One flat piece carries both front motors of a 530 g racing quadcopter. Datum: the centre line; x to the aircraft's left, y aft, in mm. 2,000 a year; no carbon-fibre plate in stock.

- Motor seats, 28.5 across, at (±107, −92.5). Each has two M2.5 screws from below, 10.5 from its centre, on a line at 123° from +x (57° on the −x side), and a 2.5 dowel 7 out at 45°.
- The deck lies on top, with M2.5 bolts at (±15, −75) and (±15, −59).
- Brace spacers, 4 across, stand on top at (±59, −70), each with an M2.5 button screw from below.
- Foam feet, 35 × 14, are stuck underneath at (±74, −80), lengthwise towards the motor, and partly cover those screws.
- Speed controllers, 24 × 12, lie on top at (±37, −66). The motor leads need tying down.
- Each motor pulls up 4.5 N and may rise 0.25 mm against the brace spacer.

Stiffness between spacer and motor settles this piece. The lever is 53 mm. I rout it from glass-cloth phenolic laminate, which needs no tool of its own.

With a mean width of 20 mm and 15 GPa, a 4 mm plate lets the motor rise 4.5 × 53³ / (3 × 15,000 × 107) = 0.14 mm. At 3 mm it would be 0.33 mm, over the limit. Stress at the spacer is only about 5 MPa.

The arm is about 21 mm wide at the spacer, where the moment is greatest, and narrows towards the motor. It ends in an octagonal pad 28 mm across flats, with an 8 mm hole in the middle.

Screw and dowel holes are 2.7 mm. Under each brace spacer a counterbore 5 mm wide and 1.5 mm deep sinks the 1.4 mm button head, so that the foot lies flat over it. A 4 mm hole at (±52, −68) takes a tie for the motor leads.

The model, in build123d:

```python
"""Front arm."""

import math
from build123d import *

M25_CLEAR = 2.7
ARM_T = 4
FRONT_X = 107
MOTOR_Y = 92.5
PAD_R, PAD_CORNER, PAD_HOLE = 14, 9, 8  # the octagonal motor pad at each arm tip
FRONT_SCREW_ANGLE = 123
FRONT_INNER, FRONT_OUTER = [(15, -75), (15, -59)], (59, -70)  # spacers
FRONT_TIE = (52, -68)
TIE_D = 4
HEAD_ROOM_D, HEAD_ROOM = 5, 1.5  # a button head lies sunk in the arm under each outer spacer
FRONT_ARM_LEAD = [(7, -73, 4), (11, -79.5, 3), (19, -79.5, 3), (24, -74, 5), (42, -74.5, 30), (56, -80, 30), (91, -94.5, 10)]
FRONT_ARM_TRAIL = [(94, -77, 20), (70, -62.5, 30), (52, -55, 30)]
WEDGE_SCREW_R = 10.5
PIN_R = 7
PIN_ANGLE = 45


def polar(r, angle, about=(0, 0)):
    return about[0] + r * math.cos(math.radians(angle)), about[1] + r * math.sin(math.radians(angle))


def both(*points):
    """Each point and its twin on the other side."""
    return [(side * p[0], *p[1:]) for p in points for side in (1, -1)]


def whole(half):
    """A symmetric outline from its +x half."""
    return [*half, *[(-x, y, r) for x, y, r in reversed(half)]]


def outline(corners, plane=Plane.XY):
    """A sketch through corners (x, y, radius)."""
    with BuildSketch(plane) as sketch:
        Polygon(*[c[:2] for c in corners], align=None)
        for x, y, r in corners:
            if r:
                fillet(sketch.vertices().sort_by_distance((x, y, 0))[0], r)
    return sketch.sketch


def pad(centre, angles):
    """Corners of the octagonal motor pad."""
    return [(*polar(PAD_R / math.cos(math.pi / 8), a, centre), PAD_CORNER) for a in angles]


def wedge_screws(x, y, angle):
    return [polar(r, angle, (x, y)) for r in (WEDGE_SCREW_R, -WEDGE_SCREW_R)]


def arm(half, motor, screw_angle, holes, outer, tie):
    with BuildPart() as part:
        extrude(outline(whole(half)), ARM_T, dir=(0, 0, 1))
        with Locations(*both(motor)):
            Hole(PAD_HOLE / 2)
        with Locations(*both(tie)):
            Hole(TIE_D / 2)
        with Locations(*both(*holes, *wedge_screws(*motor, screw_angle)), *[polar(PIN_R, PIN_ANGLE, tip) for tip in both(motor)]):
            Hole(M25_CLEAR / 2)
        with Locations(*[Location((x, y, 0), (180, 0, 0)) for x, y in both(outer)]):
            CounterBoreHole(M25_CLEAR / 2, HEAD_ROOM_D / 2, HEAD_ROOM)
    return part.part


motor = (FRONT_X, -MOTOR_Y)

result = arm([*FRONT_ARM_LEAD, *pad(motor, range(-135, 91, 45)), *FRONT_ARM_TRAIL], motor, FRONT_SCREW_ANGLE, FRONT_INNER, FRONT_OUTER, FRONT_TIE)
```
